- Job: hold a servo motor's front bearing in its shield, and centre the holding brake on that bearing.
- Datum: rear face of the bearing's outer ring, z = 0, z rearward.
- Bearing: 47 mm outside; it stands 2.7 mm out of the shield's hub, whose end is at z = -2.7. Touch the outer ring only outside 40 mm diameter.
- Brake body: 75 mm outside, front face at z = 3. It is a permanent magnet, and its flux must stay out of the bearing.
- Four M4 screws run from the shield into the brake body, on a 54 mm circle at 0, 90, 180 and 270°.
- Turning inside: 28.6 mm diameter up to z = 3.7, and 36 mm behind that.
- Free room around: 86 mm diameter.
- Loads: 200 N rearward from the bearing; 8 Nm brake torque.
- Dry, up to 80 °C. 3,000 a year.

The piece links two round neighbours of different size, so it is a ring with a recess on each side. It is turned from 6061-T6 tube; aluminium does not carry the brake's flux to the bearing.

The front recess is 47.03 mm and the rear one 75.03 mm, each 0.03 mm over its neighbour and 2.5 mm deep. Between them stands a 3 mm web, which sets the brake at z = 3. The front lip ends at z = -2.5, 0.2 mm short of the shield's hub, so the screws clamp the bearing and not the hub.

The 41 mm bore leaves about 6 mm round the turning parts, and the web still bears on the outer ring. At 80 mm outside, about 2.5 mm of wall surrounds the brake. Four plain 4.5 mm holes pass the screws. The brake's torque puts 8 / 0.027 / 4 = 74 N on each.

The part in FreeCAD (millimetres):

```python
"""Retainer. Centred on the front bearing, whose outer ring it clamps at z = 0; it centres the brake in turn, and keeps its flux out."""

import FreeCAD as App
import Part
from FreeCAD import Vector
import math

SIDES = (0, 90, 180, 270)
CLEARANCE_HOLE = {3: 3.4, 4: 4.5, 5: 5.5}
FACE_SCREW_R = 27
FRONT_BEARING = (20, 47, 14, 28.6)
RETAINER_D = 80
RETAINER_BORE = 41
RETAINER_T = 3
RETAINER_LIP = 2.5
BRAKE_D = 75
SLIP = 0.03


def polar(r, angle):
    return r * math.cos(math.radians(angle)), r * math.sin(math.radians(angle))


FACE_SCREWS = [polar(FACE_SCREW_R, a) for a in SIDES]


def half_section(points):
    """The (r, z) outline of a round piece."""
    corners = [Vector(r, 0, z) for r, z in points]
    return Part.Face(Part.makePolygon(corners + corners[:1]))


def centring(d, floor, way):
    """One of the retainer's two recesses, from its mouth to the bore."""
    r, mouth = (d + SLIP) / 2, floor + way * RETAINER_LIP
    return [(r + 0.3, mouth), (r, mouth - way * 0.3), (r, floor), (RETAINER_BORE / 2, floor)]


BEARING_RECESS, BRAKE_RECESS = centring(FRONT_BEARING[1], 0, -1), centring(BRAKE_D, RETAINER_T, 1)

retainer = half_section([*BEARING_RECESS, *BRAKE_RECESS[::-1], (RETAINER_D / 2, RETAINER_T + RETAINER_LIP), (RETAINER_D / 2, -RETAINER_LIP)]).revolve(Vector(0, 0, 0), Vector(0, 0, 1), 360)
for x, y in FACE_SCREWS:
    retainer = retainer.cut(Part.makeCylinder(CLEARANCE_HOLE[4] / 2, RETAINER_T + 4 * RETAINER_LIP, Vector(x, y, -2 * RETAINER_LIP)))

result = retainer
Part.show(result)
```
